One bracket carries the whole lid lock of a centrifuge and ties its floor to its deck. With x from the machine's middle and z from the bench, the floor's top is at z = 14 (M4 screws at x = −55 and 28) and the deck's underside at z = 205 (M4 screws at x = ±38), all 15 mm in front of the lock's mounting plane. On that plane sit two M6 pins at x = 0 and 22, z = 145, a solenoid on M4 screws at x = −56 and −28, z = 110, two microswitches on M3 screws (one at x = −46.6, z = 168.5 and x = −24.4, z = 158.2, the other at x = 10.8, z = 63.4 and x = 21.1, z = 85.6), and a cable clip on an M4 screw at x = −55, z = 70. The lid's 3 mm thick striker comes down through the plane at x = 0 to z = 174 and must be centred, then stopped 1 mm lower, under 114 N. A motor-plate tongue, 16 × 3 mm, crosses at z = 35.5 and may swing 2.5 mm up or down. A locked lid pulls the first pin up with 107 N, 17 mm in front. Build 3,000 a year.

Every lock part refers to one plane, so I make that plane a single sheet and cut all its holes in one laser setting. Their positions then don't depend on the bends. The material is 2 mm galvanised steel, bent twice into a channel whose flanges reach forward to the floor and deck screws. Holding the web at both ends supports it against the 1.8 N m that the hook's pull puts on the pin.

A funnel cut from the top centres the striker. It narrows from 12 mm to 4.2 mm, which leaves 0.6 mm on each side, and its bottom edge lies 1 mm below the striker's closed position. There the striker lands on 3 × 2 mm of steel, so 114 N gives 19 MPa.

Low in the web, a window 22 mm wide and 7.9 mm high lets the motor's tongue swing 2.5 mm either way before it stops. The holes at the flange screws take pressed-in M4 nuts, so nobody has to hold a nut inside the case.

CAD program (build123d, mm):

```python
"""Lock bracket. y runs to the rear; the lock's mounting plane, the web's front face, lies at y = 54."""

from math import radians, tan
from build123d import *

CUT = Mode.SUBTRACT
SIDES = (-1, 1)
FAR = 400  # beyond every piece
WALL = 3
SHEET = 2
PLATE = 3
FLOOR_Z = 12
FLOOR_TOP = FLOOR_Z + SHEET
DECK_Z = 208
UNDER_DECK = DECK_Z - WALL
DECK_FRONT, DECK_REAR, LEDGES = ([(s * x, y) for s in SIDES] for x, y in ((38, 39), (100, 298), (108, 30)))
AXIS_Y = 175
MOUNT_H = 20
SWAY = 0.8
TONGUE_W = 16
MOTOR_Z = FLOOR_TOP + MOUNT_H + PLATE
MOUNTS, MOTOR_BOLTS, COVER_BOLTS = ([(p.position.X, p.position.Y) for p in PolarLocations(*a)] for a in ((56, 3, 90), (28, 4, 45), (28, 3, 90)))
LID_PUSH = 0.2
HINGE_Y = 327
LOCK_Y, PIVOT_Z, HOOK_ARM, HOOK_OPEN, STOP_R = 54, 145, 35, 11, 22
LOCK_FEET = [(-55, 39), (28, 39)]
EYE_X = 38.8
STROKE = 2 * HOOK_ARM * tan(radians(HOOK_OPEN / 2))
SOLENOID_X = -STROKE / 2 - EYE_X
SOLENOID_Z = PIVOT_Z - HOOK_ARM
LOCK_STUD = (6, 10)
STRIKER_BAR = 6
STRIKER_Z = PIVOT_Z + HOOK_ARM - STRIKER_BAR
SWITCHES = {"lid switch": Plane((-35.5, LOCK_Y, STRIKER_Z - 10.65), (1, 0, 0), (0, -1, 0)),
            "hook switch": Plane((STROKE / 2 + 12.6, LOCK_Y, SOLENOID_Z - 35.5), (0, 0, 1), (0, -1, 0))}
SWITCH_BOLTS = [(s * 11.1, -s * 5.15) for s in SIDES]
LOCK_PINS = [(0, PIVOT_Z), (STOP_R, PIVOT_Z)]
CABLE_CLIPS = {"panel": Plane((-120, 85, FLOOR_TOP), (-1, 0, 0), (0, 0, 1)), "power": Plane((-35, 255, FLOOR_TOP), (0, 1, 0), (0, 0, 1)),
               "lock": Plane((-66, LOCK_Y, 70), (1, 0, 0), (0, -1, 0))}
CLIP_BOLT = (11, 0)


def folded(plane, points, t, start, end):
    """Sheet along a middle line, bent to an inside radius of one thickness, from start to end along the plane's normal."""
    with BuildPart() as sheet:
        with BuildSketch(plane.offset(start)):
            with BuildLine():
                FilletPolyline(*points, radius=1.5 * t)
            trace(line_width=t)
        extrude(amount=end - start, dir=plane.z_dir)
    return sheet.part


def bore(plane, points, d, depth):
    """Holes that reach depth to both sides of a plane, to be cut from a piece."""
    with BuildPart() as holes:
        with Locations(*[plane * Pos(p) for p in points]):
            Cylinder(d / 2, 2 * depth)
    return holes.part


def level(z):
    return Plane.XY.offset(z)


def upright(y):
    """The plane x, z at y; its normal points to the front."""
    return Plane.XZ.offset(-y)


SOLENOID = Plane((SOLENOID_X, LOCK_Y, SOLENOID_Z), (1, 0, 0), (0, -1, 0))
SOLENOID_HOLES = [(s * 14, 0) for s in SIDES]

web, foot, top = LOCK_Y + SHEET / 2, FLOOR_TOP + SHEET / 2, UNDER_DECK - SHEET / 2
push, swing = (HINGE_Y - LOCK_Y) * tan(radians(LID_PUSH)), (AXIS_Y + MOUNTS[0][1] - LOCK_Y) * tan(radians(SWAY))
funnel = [(PLATE / 2 + 0.6, STRIKER_Z - push), (PLATE / 2 + 0.6, STRIKER_Z + 3), (6, STRIKER_Z + 13), (6, DECK_Z)]
with BuildPart() as bracket:
    add(folded(Plane.YZ, [(28, foot), (web, foot), (web, top), (28, top)], SHEET, -76, 46))
    with BuildSketch(Plane.XZ):
        Polygon((-76, 140), (-56, 160), (-56, DECK_Z), (-76, DECK_Z), align=None)
        Polygon(*funnel, *[(-x, z) for x, z in funnel[::-1]], align=None)  # centres the striker and stops the lid
        with Locations((0, MOTOR_Z - PLATE / 2)):
            RectangleRounded(TONGUE_W + 6, PLATE + 2 * swing, 1)  # stops the motor plate's tongue
    extrude(amount=-FAR, mode=CUT)
    add([bore(level(FLOOR_TOP), LOCK_FEET, 5.4, SHEET), bore(level(UNDER_DECK), DECK_FRONT, 5.4, SHEET), bore(CABLE_CLIPS["lock"], [CLIP_BOLT], 5.4, SHEET),
         bore(upright(LOCK_Y), LOCK_PINS, LOCK_STUD[0] + 0.1, SHEET), bore(SOLENOID, SOLENOID_HOLES, 4.5, SHEET), *[bore(plane, SWITCH_BOLTS, 3.2, SHEET) for plane in SWITCHES.values()]], mode=CUT)

result = bracket.part
```
